Wires cross a robot's roll joint inside a hollow steel shaft, and rub on it as the joint turns ±180°. They need a smooth lining.

- Shaft: bore 74 mm, from x 111 to 216, with 0.5 mm chamfers.
- Beyond it the forearm's neck is 76 mm wide and ends at x 236, where the wires spread outward. They leave the rear end sideways too.
- The wires are two strands of 5 mm, wound round a fixed 50 mm sleeve on the axis. Keep at least 10 mm free beside the sleeve.
- After the lining is in, a gear and a seal of 80 mm bore are slid over the shaft's rear end.
- It turns with the shaft and must stay put without screws or glue, as there is room for neither.
- Dry, up to 60 °C; 400 a year.

Acetal slides well against wire sleeves without grease, and turning from tube suits 400 a year. The wall is 1.5 mm, which leaves 35.5 − 25 = 10.5 mm beside the sleeve.

The liner goes in from the rear until a 4 mm collar meets the shaft's end. The collar is 79 mm across, so the 80 mm gear and seal still pass over it. At the front a small barb, 0.4 mm proud of the bore, snaps out behind the shaft's end with 0.3 mm to spare. Going in, it is squeezed by 0.4 / 37 = 1.1 %, which acetal recovers from. The shaft's 0.5 mm chamfer is wider than the barb is high, so the barb catches on a 45° slope and not on a square face. It still holds: to slip back it must be squeezed as much again, over some 10 mm of the tube's length, and that takes about 2π × 2800 MPa × 1.5 mm × 10 mm × 1.1 % = 2.9 kN, or half of that at 60 °C. The wires drag with far less. Between collar and barb the liner is 0.04 mm larger in radius than the bore, and so does not rattle when new. At 60 °C acetal outgrows the steel by 37 × 40 × (110 − 12) × 10⁻⁶ = 0.15 mm in radius, and the liner is squeezed by 0.19 mm in all. If half of that relaxes, it is about 0.05 mm loose in radius once cold. Collar and barb still keep it in, and the wires still touch only acetal, but it may slip round. So as drawn it misses the need to turn with the shaft. It must get a tongue under the collar, 6 mm wide, 3 mm long and 1 mm high, and the shaft a notch for it in the bore's rear end, 4 mm long and 1.5 mm deep. The shaft's wall is 3 mm thick there, so its outside stays whole for the gear and the seal.

It runs on to x 236 to cover the neck as well. The wires turn outward at both mouths, so these are rounded: 3 mm at the collar, and 1 mm in front, where the thin wall allows little more.

CAD program (CadQuery, mm):

```python
"""J4 liner, drawn about z: its z is the brief's x, and the collar is at the low end."""

import cadquery as cq

LEAD_IN = 0.5
FIT = 0.04  # comes off a spigot or shaft that slides into its bore

J4_BEARING_X = 190
J4_BEARING_W = 22
BULKHEAD_X = 112
J4_REAR_SEAL = (80, 110, 10)
ROOT_X = J4_BEARING_X + J4_BEARING_W
J4_SHAFT_END = ROOT_X + 4
J4_STUB_R = (J4_REAR_SEAL[0] - FIT) / 2
J4_BORE_R, LINER_GRIP = 37, 0.04
J4_BARB_R = J4_BORE_R + 0.4  # it snaps out behind the shaft's end

inner_r = J4_BORE_R - 1.5
collar_r = J4_STUB_R - 0.5
seat_r = J4_BORE_R + LINER_GRIP
start, end = BULKHEAD_X - 5, ROOT_X + 24

# half section in (radius, level), revolved about z
liner = (
    cq.Workplane("XZ")
    .moveTo(collar_r - LEAD_IN, start)
    .lineTo(inner_r + 3, start)
    .tangentArcPoint((inner_r, start + 3), relative=False)
    .lineTo(inner_r, end - 1)
    .tangentArcPoint((inner_r + 1, end), relative=False)
    .lineTo(J4_BORE_R - 0.3, end)
    .lineTo(J4_BORE_R, end - 0.3)
    .lineTo(J4_BORE_R, J4_SHAFT_END + 4)
    .lineTo(J4_BARB_R, J4_SHAFT_END + 1)
    .lineTo(J4_BARB_R, J4_SHAFT_END + 0.3)
    .lineTo(seat_r, J4_SHAFT_END + 0.3)
    .lineTo(seat_r, BULKHEAD_X - 1)
    .lineTo(collar_r, BULKHEAD_X - 1)
    .lineTo(collar_r, start + LEAD_IN)
    .close()
    .revolve(360, (0, 0, 0), (0, 1, 0))
)

result = liner
```
